A pinion drives each jaw of a gripper through a straight toothed bar, which is the part wanted here. Datum: pinion axis, with x along the travel, at the position where 7 mm are left to open (+x) and 6 mm to close.

- Pinion: 16 teeth, module 0.5, 20 degrees, profile shift 0.3, 5 mm wide.
- Lane: greased, hard-anodised aluminium, 5 mm deep, from y 3.45 to 7.85 and x -21 to 26, its corners rounded to a radius of 2.1. Its outer wall takes the tooth thrust.
- Jaw's tenon: 3.2 x 2 mm, at x 11.4, y 6.05, rising 2.7 above the lane's floor. It may shift slightly in y.
- A 2.4 mm slot in the floor, x -6.4 to 21, must stay covered. The jaw covers it from x 6 outwards and moves along.
- Load: 63 N held, 160 N at a hard stop.

Yearly need: 3,000.

Small teeth that meet hard stops need a hard skin, but a thin bar warps when quenched. I use 31CrMoV9, milled from toughened bar, hobbed, and plasma nitrided at finished size.

The bar is 4.8 mm high, 0.2 less than the lane. Its back runs 0.05 mm off the outer wall and is also the face it lies on for hobbing, so one surface sets the mesh. Thirteen tooth spaces cover the 13 mm of travel and the contact beyond it.

It runs from x -13.8 to 17.8. Fully open, its inner end stands at -6.8 and still covers the slot; both ends keep 1.2 mm from the lane's.

The tenon's groove is 3.24 mm wide, 2.8 deep and open right across, so the jaw can't push the teeth out of mesh. Over it remains a web of 2 x 4.15 mm, less its chamfers. At 160 N, 2.5 mm off centre, that sees about 170 MPa.

CAD program (CadQuery, mm):

```python
"""Rack. Origin on the reference line, abreast of the pinion; the teeth point to -y."""

import math
import cadquery as cq

THICK = 30
LANE_Y = (3.45, 7.85)
TO_CLOSE = 6
JAW_X = TO_CLOSE  # inner face of the right jaw
TENON_X = 5.4
TENON_L = 3.2
MODULE, PINION_TEETH, PINION_SHIFT, PRESSURE_ANGLE, BACKLASH = 0.5, 16, 0.3, 20, 0.03  # backlash of each gear
PINION_R = MODULE * PINION_TEETH / 2
RACK_Y = PINION_R + PINION_SHIFT * MODULE  # reference line
RACK_X, RACK_H, RACK_R = (-13.8, 17.8), 4.8, 1  # long enough to cover the slot in the lane's floor wherever the jaw doesn't
RACK_PLAY, RACK_LEAD_IN = 0.05, 0.5
RACK_BACK = LANE_Y[1] - RACK_PLAY - RACK_Y
RACK_GAPS = [k * math.pi * MODULE for k in range(-7, 6)]
KEY_X, KEY_W, KEY_DEPTH = JAW_X + TENON_X, TENON_L + 0.04, 2.8  # this groove is open across, so the jaw's place doesn't set the mesh

slope, half_gap = math.tan(math.radians(PRESSURE_ANGLE)), (math.pi * MODULE / 2 + BACKLASH) / 2
root, tip = 1.25 * MODULE, -MODULE

rack = (
    cq.Workplane("XY", origin=(RACK_X[0], tip, 0))
    .box(RACK_X[1] - RACK_X[0], RACK_BACK - tip, RACK_H, centered=False)
    .edges("|Z")
    .fillet(RACK_R)
    .faces(">Z")
    .edges()
    .chamfer(RACK_LEAD_IN)
)

gaps = cq.Workplane("XY")
for x in RACK_GAPS:
    gaps = gaps.polyline(
        [(x + side * (half_gap - y * slope), y) for side, y in ((-1, tip), (1, tip), (1, root), (-1, root))]
    ).close()
rack = rack.cut(gaps.extrude(RACK_H))

key = cq.Workplane("XY", origin=(KEY_X, 0, 0)).box(KEY_W, THICK, KEY_DEPTH, centered=(True, True, False))
rack = rack.cut(key)

result = rack
```
